Two ring coils sit round the live copper bar of each breaker pole, one to measure its current and one to feed the trip unit. This case holds them and insulates them from the bar.

- Datum: the bar's centre line, and the rear face of the metal support in front of the case, which is as live as the bar.
- Bar: 60 x 15 mm, 690 V, warm from 1600 A. It runs straight through.
- Coils: each 14.5 mm long, 77.6 x 32.6 mm outside, with an opening of 64.4 x 19.4 mm. They lie one behind the other and are potted in resin.
- Their four leads leave downward, 18 mm behind the datum.
- Room: 34 mm long, to the housing's rear wall; 40.5 mm to each side at that wall, and 40.8 at the datum; 21.5 mm below the centre.
- The arc chamber is next to it, so it must resist flame.
- No mechanical load beyond vibration from switching.
- Three in a breaker, 9,000 a year.

The coils must go in whole and be sealed with resin, so the case is a ring-shaped trough, open at one end. I mould it in glass-filled, flame-retardant polyamide, which is stiff in thin walls and insulates.

Room is short along the bar and to its sides. The outer wall is 1.1 mm thick, and the inner one, between coils and live bar, 1.2. Outside it measures 81 x 36 mm. The window is 60.8 x 15.8 mm at its narrowest, so the bar slides through with 0.4 mm all round.

It is 33.6 mm long with a floor of 1.5. Two coils take 29 mm, which leaves 3.1 at the mouth for resin to cover them and insulate them from the live support.

The coils need their room at the floor, where the draft has narrowed the trough to 78.24 x 33.24 mm. That gives them 0.3 a side. A case 0.6 mm smaller each way would leave them 0.02, less than moulding and winding vary. The outside still clears the housing by 0.3 a side.

A slot in the underside lets the leads out. It starts at the mouth, so that the coils go in with their leads attached, and runs 22.8 mm deep, just past the place where they leave. It narrows from 10 mm to 6, at 5 degrees a side, so the mould's halves can shut against each other there without a slide. A silicone plug must close the slot round the leads until the resin has set. Without it the resin would run out down to 22.8 mm below the mouth, and leave the front coil bare.

The part in OpenSCAD (millimetres):

```openscad
// Transformer case. The y axis is the bar's centre line and runs rearward, z points up.
// y = 0 is the open mouth, 0.2 behind the support's rear face.

$fn = 96;

DRAFT = 0.5;
SHUT_OFF = 5;  // lean of a notch at whose edges the halves of a mould meet
CT_Y = 226.2;  // the mouth's place in the breaker, where the support's rear face lies at 226
CT_LONG = 33.6;
CT_WINDOW = [61, 16];
CT_BUILD = 10;  // from the window to the outside; it leaves the coils 0.3 a side at the trough's floor
LEAD_Y = 244;  // the leads' place, measured likewise

wall = 1.1;
roof = 1.5;
corner = 0.5;  // radius of the window's own corners
eps = 0.01;

// Turns its children's z along y, from start toward end, and sets them back behind start by lap.
module along_y(start, end, lap = 0) {
    translate([0, start, 0])
        rotate([end > start ? -90 : 90, 0, 0])
            translate([0, 0, -lap])
                children();
}

// The outline that keeps the distance d from the transformers' window, with draft.
module round_by(d, start, end, lap = 0) {
    long = abs(end - start);
    r = d + corner;
    along_y(start, end, lap)
        hull()
            for (x = [-1, 1], y = [-1, 1])
                translate([x * (CT_WINDOW[0] / 2 - corner), y * (CT_WINDOW[1] / 2 - corner), 0])
                    cylinder(h = long + lap, r1 = r + lap * tan(DRAFT), r2 = r - long * tan(DRAFT));
}

module lead_slot() {
    size = [10, 8];
    long = LEAD_Y - CT_Y + 5;
    wide = size + 2 * eps * tan(SHUT_OFF) * [1, 1];
    narrow = size - 2 * long * tan(SHUT_OFF) * [1, 1];
    translate([0, 0, -CT_WINDOW[1] / 2 - CT_BUILD])
        along_y(0, long, eps)
            linear_extrude(height = long + eps, scale = [narrow[0] / wide[0], narrow[1] / wide[1]])
                square(wide, center = true);
}

difference() {
    union() {
        difference() {
            round_by(CT_BUILD, 0, CT_LONG);
            round_by(CT_BUILD - wall, 0, CT_LONG - roof, eps);
        }
        round_by(1.4, CT_LONG - roof, 0, eps);
    }
    round_by(0.2, CT_LONG, -eps, eps);
    lead_slot();
}
```
